In a servo's greased gear train this wheel takes up to 0.91 N m from a hardened 10-tooth pinion, module 0.4, 25°, shift 0.15, whose axis is 9.35 mm away, and steps the speed down 3.6 times. It passes the torque to a hardened 15-tooth pinion on its own axis, module 0.4, 20°, shift 0.53, whose shoulder meets the wheel's underside and whose end is turned down to 6.4 mm and rises 1.95 mm. From that underside, other gears turn 0.45 mm below, the driving teeth reach 2.4 mm up, and a fixed boss 7.6 mm across comes down on the axis to 2.15 mm. Yearly need: 30,000, at low cost.

A step of 3.6 from 10 teeth gives 36 teeth. At peak they carry 0.91 N m / 7.32 mm = 124 N. With 2.2 mm of width the root sees about 124 / (2.2 × 0.4 × 0.48) = 290 MPa if one tooth takes it all at its tip. Brass C360 yields near 310 MPa, so it just holds for moments. I accept that because brass is turned, broached and hobbed without heat treatment. The 0.24 shift, with the 25° angle, broadens the tooth root.

At full thickness the wheel would run into the fixed boss. A dish 0.5 mm deep, with a 10.6 mm floor, leaves 0.45 mm under it and keeps the rim's full width for the teeth.

The centre hole is broached to the pinion's tooth form, 0.05 mm tight on the diameter. The teeth carry the torque and the press only holds the parts together. A countersink underneath starts the pinion straight.

The model, in CadQuery:

```python
"""Gear 3 wheel."""

from math import acos, cos, degrees, pi, radians, sin, tan
import cadquery as cq

FINE_EDGE = 0.1


class Teeth:
    def __init__(self, module, count, shift=0, angle=20, backlash=0.02):
        self.module = module
        self.count = count
        self.shift = shift
        self.angle = angle
        self.backlash = backlash


WHEEL_3 = Teeth(0.4, 36, 0.24, 25)
PINION_3 = Teeth(0.4, 15, 0.53)
WHEEL_3_H = 2.2
DISH_D, DISH_DEPTH, DISH_FLOOR_D = 11.6, 0.5, 10.6
STUB_PRESS = 0.05
FLANK_PRESS = 0.01


class Stub:
    def __init__(self, d, pilot, press=STUB_PRESS):
        self.d = d
        self.pilot = pilot
        self.press = press


STUB_3 = Stub(6.4, 5.8)


def round_body(*points):
    """A body turned about Z from the (radius, height) points of its half section."""
    return cq.Workplane("XZ").polyline(points).close().revolve(360, (0, 0, 0), (0, 1, 0))


def polar(r, angle):
    return r * cos(angle), r * sin(angle)


def tip_d(t):
    return t.module * (t.count + 2 + 2 * t.shift)


def half_tooth(t, r):
    """Half the angle that a tooth fills at radius r."""
    a = radians(t.angle)
    pitch_r = t.module * t.count / 2
    b = acos(min(1, pitch_r * cos(a) / r))
    thickness = t.module * (pi / 2 + 2 * t.shift * tan(a)) - t.backlash
    return thickness / (2 * pitch_r) + (tan(a) - a) - (tan(b) - b)


def tooth_gaps(t, height):
    """The gaps of an involute gear that has a tooth on +X."""
    tip, step = tip_d(t) / 2, pi / t.count
    radii = [tip + t.module * k for k in (-2, -1.5, -1, -0.5, 0.05)]
    flank = [polar(r, step - half_tooth(t, r)) for r in radii]
    other = [(x, -y) for x, y in reversed(flank)]
    gap = (
        cq.Workplane("XY")
        .moveTo(*flank[0])
        .spline(flank[1:], includeCurrent=True)
        .lineTo(tip + t.module, 0)
        .lineTo(*other[0])
        .spline(other[1:], includeCurrent=True)
        .threePointArc((tip - 2.25 * t.module, 0), flank[0])
        .close()
        .extrude(height)
        .val()
    )
    return (
        cq.Workplane("XY")
        .polarArray(0, degrees(step), 360, t.count)
        .eachpoint(lambda loc: gap.moved(loc))
    )


def toothed_hole(t, stub):
    """Corners of the hole that takes a pinion's stub."""
    inner, outer = (stub.pilot + FINE_EDGE) / 2, (stub.d - stub.press) / 2
    corners = [(inner, -1), (outer, -1), (outer, 0), (outer, 1), (inner, 1)]
    return [
        polar(r, 2 * pi * k / t.count + side * (half_tooth(t, r) - FLANK_PRESS / r))
        for k in range(t.count)
        for r, side in corners
    ]


def stub_lead_in(stub):
    """The countersink at the bottom of the hole that takes a pinion's stub."""
    top = (stub.d - stub.pilot) / 2 + FINE_EDGE
    return round_body((0, 0), (stub.d / 2, 0), (stub.pilot / 2 - FINE_EDGE, top), (0, top))


tip, floor = tip_d(WHEEL_3) / 2, WHEEL_3_H - DISH_DEPTH
hole = cq.Workplane("XY").polyline(toothed_hole(PINION_3, STUB_3)).close().extrude(WHEEL_3_H)

result = (
    round_body(
        (0, 0),
        (tip, 0),
        (tip, WHEEL_3_H),
        (DISH_D / 2, WHEEL_3_H),
        (DISH_FLOOR_D / 2, floor),
        (0, floor),
    )
    .cut(tooth_gaps(WHEEL_3, WHEEL_3_H))
    .cut(hole)
    .cut(stub_lead_in(STUB_3))
)
```
